A sheet hood covers the electrics on a robot's moving carriage. You are designing its rear wall. Measure from the hood's left inner side and from the carriage plate's top, looking along the beam from the front.

The wall fits inside a wrapper that is 361 mm wide and 236 mm high, with inside corner radii of 30 mm at the top left and 100 mm at the top right. It is welded to the wrapper along the left side, the top and the right side down to 83 mm. Below that, the wrapper's right side is cut away for a cable chain, and the wall's edge is free.

Two groups of lines pass through. A flat bundle of cables and an air hose lies between 278 and 344 mm, up to 25 mm high. Thin switch leads pass through a slide-in rubber grommet for a slot 24 mm wide and 48 mm high, which starts at 40 mm. The hood goes on last, from above, with every line already connected. Expect oil mist and no load beyond handling. 30 a year.

Because the lines are already in place when the hood comes down, closed holes won't do. Both openings are notches that start at the lower edge, so the wall drops over the lines and lifts off again for service.

- The cable notch runs from 271 mm out to the right edge, at 361 mm, and is 36 mm high. That leaves about 7 mm to the left of the bundle, 17 mm to its right and 11 mm above it.
- The lead notch is the grommet's own 24 x 48 mm, starting at 40 mm. The rubber closes it and protects the thin leads from the edge.

The notches' inner corners have 5 mm radii. The outline follows the wrapper's inside, with its 30 and 100 mm corners, so the wall sets the wrapper's shape while it is welded.

1.5 mm DC01 is stiff enough for a cover and welds cleanly. A cable notch that stopped at 351 mm, 7 mm past the bundle, would leave a strip at its right, 10 mm wide and 36 mm high, with no wrapper beside it. About 20 N at its tip bends such a strip for good, which a hand easily exceeds, so the notch runs out to the right edge. The blank is laser-cut flat, without bends, and is painted with the hood.

CAD program (build123d, mm):

```python
"""Hood back. x = 0 lies 148 to the right of the hood's left inner side; z = 0 is the carriage plate's top."""

from build123d import *

SHEET = 1.5
TRAY_X = (90, 236)
TRAY_MID = sum(TRAY_X) / 2
CARRIAGE_X = (-148, 213)
HOOD_H = 236
HOOD_R = 100
HOOD_SMALL_R = 30
LEAD_NOTCH = ((-108, -84), 48)
CUT = Mode.SUBTRACT


def way(side):
    return Vector(*[float(side[0] + "1") * (axis == side[1]) for axis in "xyz"])


def point(side, level, spot):
    place = "xyz".index(side[-1])
    return Vector(*spot[:place], level, *spot[place:])


def outline(*corners):
    """A sketch through corners (u, v) or (u, v, radius)."""
    with BuildSketch(mode=Mode.PRIVATE) as shape:
        Polygon(*[corner[:2] for corner in corners], align=None)
        for u, v, radius in (corner for corner in corners if len(corner) == 3):
            fillet(shape.vertices().sort_by_distance((u, v, 0))[0], radius)
    return shape.sketch


def panel(us, vs, radius=0):
    """A rectangular sketch between two values of u and two of v."""
    with BuildSketch(mode=Mode.PRIVATE) as shape:
        with Locations((sum(us) / 2, sum(vs) / 2)):
            Rectangle(abs(us[1] - us[0]), abs(vs[1] - vs[0]))
        if radius:
            fillet(shape.vertices(), radius)
    return shape.sketch


def prism(axis, span, sketch, mode=Mode.ADD):
    """Extrudes a sketch between two levels of an axis."""
    plane = {"x": Plane.YZ, "y": Plane.XZ, "z": Plane.XY}[axis]
    extrude(Pos(point(axis, min(span), (0, 0))) * (plane * sketch), max(span) - min(span), dir=way("+" + axis), mode=mode)


def hood_arch(grow, foot):
    left, right, top = CARRIAGE_X[0] - grow, CARRIAGE_X[1] + grow, HOOD_H + grow
    return [(left, foot), (left, top, HOOD_SMALL_R + grow), (right, top, HOOD_R + grow), (right, foot)]


with BuildPart() as piece:
    prism("y", (-SHEET, 0), outline(*hood_arch(0, 0)))
    prism("y", (-SHEET, 0), panel((TRAY_MID - 40, CARRIAGE_X[1] + 10), (-10, 36), 5), CUT)  # the cables and the air hose; open to the right edge, as a strip there would bend
    prism("y", (-SHEET, 0), panel(LEAD_NOTCH[0], (-10, LEAD_NOTCH[1]), 5), CUT)  # the switch leads' grommet

result = piece.part
```
